Long graphics cards in a rack case are fixed at one end only. This bar runs across the case under their free part and carries it through a strip of foam. Heights are from the case's underside, lengths from the bar's own centre line; mm.

- The cards' lower edges lie at z 33.25 and should press 0.5 into foam 5 thick, 416 long and 32 wide, stuck to the bar.
- The case sides are 426 apart. Two M3 screws come through each, 11.5 either side of the centre line, at z 21.75.
- Leads run along the floor, up to z 10, and must pass beneath.
- Load: 60 N spread along the bar, half the weight of eight cards; sag no more than the foam's squeeze.
- It slides in from the open rear of the case, over nuts that stand 2 in from each side, up to z 20, and is then lowered into place. Quantity: 3,000 a year.

The foam fixes the top: 33.25 + 0.5 − 5 = 28.75 mm. The side screws are then 7 mm below it, in flanges turned down at the ends.

A flat strip would sag, so the long edges turn down as well, 12 deep. The channel is 36 wide in 1 mm galvanised DX51D and has a second moment of about 720 mm⁴. Under 60 N spread over its length it bends about 0.4 mm, inside the 0.5 allowed. Its lower edge is at z = 16.75, clear of the leads. That is 3.25 mm below the tops of the nuts, so the bar goes in 5 mm higher and is lowered once it is past them.

The flat between the bends is 32 mm, the foam's width. The bar is 425.6 long, so it slides in with 0.2 mm a side, and the screws draw the sides up to it. A 1 mm sheet holds only two turns of M3, so the four threads are collars drawn 1.1 further. The blank is punched and tapped on a turret and takes four bends.

The model, in FreeCAD:

```python
"""Card bar. Carries the cards' far ends. Origin: in the middle of its top, 28.75 above the case's underside."""

import FreeCAD as App
import Part
from FreeCAD import Vector

WIDTH = 428
T, R = 1, 1  # sheet and inside bend radius
BEND = R + T
FIT = 0.2  # a side, between bent pieces that nest; their screws draw the sides up
INSIDE = WIDTH / 2 - T
SPAN = INSIDE - FIT  # half the length of what stands between the sides
COLLAR_H = 1.1
STEP = 23
BAR_W, BAR_H, BAR_SCREW = 36, 12, 7
BAR_TAPS = [(-STEP / 2, -BAR_SCREW), (STEP / 2, -BAR_SCREW)]

X, Z = Vector(1, 0, 0), Vector(0, 0, 1)


def block(half, bottom, top, width, radius):
    """A block along X, with its two upper end edges rounded."""
    box = Part.makeBox(2 * half, width, top - bottom, Vector(-half, -width / 2, bottom))
    edges = [
        e
        for e in box.Edges
        if abs(e.CenterOfMass.x) > half - 0.01 and e.CenterOfMass.z > top - 0.01
    ]
    return box.makeFillet(radius, edges)


def channel(half, height, width):
    """A sheet with a flange bent down at each end. half: from the middle to a flange's outside."""
    return block(half, -height, 0, width, BEND).cut(block(half - T, -height, -T, width, R))


def collars(body, points, d, t=T, h=COLLAR_H):
    """Tapped collars, drawn out of the sheet's far face."""
    rings, taps = [], []
    for y, z in points:
        rings.append(Part.makeCylinder((d + t) / 2, h, Vector(SPAN - t - h, y, z), X))
        rings.append(Part.makeCylinder((d + t) / 2, h, Vector(-SPAN + t, y, z), X))
        taps.append(Part.makeCylinder(d / 2, 2 * (SPAN + t), Vector(-SPAN - t, y, z), X))
    return body.multiFuse(rings).cut(Part.makeCompound(taps))


length, width = 2 * (SPAN - BEND), BAR_W - 2 * BEND
sides = channel(BAR_W / 2, BAR_H, length).rotated(Vector(0, 0, 0), Z, 90)
bar = sides.fuse(channel(SPAN, BAR_H, width)).removeSplitter()
bar = collars(bar, BAR_TAPS, 3).removeSplitter()

result = bar
Part.show(result)
```
